Our drone's GPS puck, 28 mm across and stuck on with tape, has to sit at least 20 mm above the roof plate, away from the power wiring. Please design what carries it.

Datum: the plate's surface, midway between two 3.4 mm holes that lie 28 mm apart along y. M3 x 6 screws come up through them from below, before the plate is fitted, as the aircraft's body then leaves only about 5 mm under them; the plate is 1.5 mm thick and ends 3.5 mm outboard of their line. At 17.5 mm inboard stands an M3 cap screw that holds the roof down, and a 2.5 mm hex key must still reach it from above. The puck weighs little, but the post should not shake with the motors. Outdoor use. One per aircraft, 100 a year.

A round pad, 32 mm across and 2 mm thick, takes the puck with 2 mm to spare, or 1 mm at its two flats. Its top stands 22.5 mm above the plate. A full round rim would stop 1.5 mm short of the roof screw's axis. The key's corners turn in a radius of 1.44 mm, which would leave 0.06 mm, and sintered parts scatter by some 0.3 mm, so on some mounts the key would foul the rim. The pad therefore has a flat on its inboard side, 15 mm from its centre, and the key clears it by 1.06 mm. A second flat opposite lets the mount be fitted either way round. The screw itself still has to be slid in under the pad.

The post is a 12 x 9 mm box with 1.6 mm walls, stiffer for its weight than a solid pin. It stands on a narrow foot, 7 mm wide and 5 mm high, that follows the line of the screws because the plate ends close by. Bosses 7 mm high at both ends have 4 mm holes, 5.5 mm deep, for brass inserts, as nylon threads would wear with repeated removal.

Sintered PA12 forms the hollow post in one piece. A 4 mm hole up through the foot lets the powder out.

CAD program (build123d, mm):

```python
"""GPS mount."""

from build123d import *

M3_INSERT = 4
LEAD_IN = 0.5
RIB = 1.2
GPS_X, GPS_D, GPS_T, GPS_H, GPS_POST, GPS_POST_T = 106, 32, 2, 22.5, 12, 9
GPS_PITCH, GPS_FOOT_D, GPS_FOOT_H, GPS_FOOT_T = 28, 7.5, 7, 5
GPS_WALL = 1.6
GPS_FLAT = 15  # from the pad's centre; the roof screw's key passes here
ON_BASE = (Align.CENTER, Align.CENTER, Align.MIN)
HANGING = (Align.CENTER, Align.CENTER, Align.MAX)


def span(x0, x1, y0, y1, mode=Mode.ADD):
    """A rectangle between these limits, in the open sketch."""
    with Locations(((x0 + x1) / 2, (y0 + y1) / 2)):
        Rectangle(abs(x1 - x0), abs(y1 - y0), mode=mode)


GPS_HOLES = [(GPS_X, side * GPS_PITCH / 2) for side in (-1, 1)]

feet = [(0, y) for x, y in GPS_HOLES]
with BuildPart() as mount:
    with BuildSketch():
        SlotCenterToCenter(GPS_PITCH, GPS_FOOT_D - LEAD_IN, rotation=90)
    extrude(amount=GPS_FOOT_T)
    with Locations(*feet):
        Cylinder(GPS_FOOT_D / 2, GPS_FOOT_H, align=ON_BASE)
    with BuildSketch(Plane.XZ) as post:
        span(-GPS_POST / 2, GPS_POST / 2, 0, GPS_H - GPS_T)
        fillet(post.vertices().group_by(Axis.Y)[0], GPS_POST / 2 - 2)
    extrude(amount=GPS_POST_T / 2, both=True)
    with Locations((0, 0, GPS_H)):
        Cylinder(GPS_D / 2, GPS_T, align=HANGING)
    # A flat on both sides, so that the mount fits either way round
    with Locations(*[(side * (GPS_FLAT + GPS_D / 2), 0, GPS_H) for side in (-1, 1)]):
        Box(GPS_D, GPS_D, GPS_T, align=HANGING, mode=Mode.SUBTRACT)
    with Locations(*feet):
        Cylinder(M3_INSERT / 2, GPS_FOOT_H - 1.5, align=ON_BASE, mode=Mode.SUBTRACT)
    with Locations((0, 0, GPS_FOOT_T + RIB)):  # hollow post, emptied through the foot
        Box(GPS_POST - 2 * GPS_WALL, GPS_POST_T - 2 * GPS_WALL, GPS_H - GPS_T - GPS_FOOT_T - RIB, align=ON_BASE, mode=Mode.SUBTRACT)
        Cylinder(M3_INSERT / 2, GPS_H, align=HANGING, mode=Mode.SUBTRACT)

result = mount.part
```
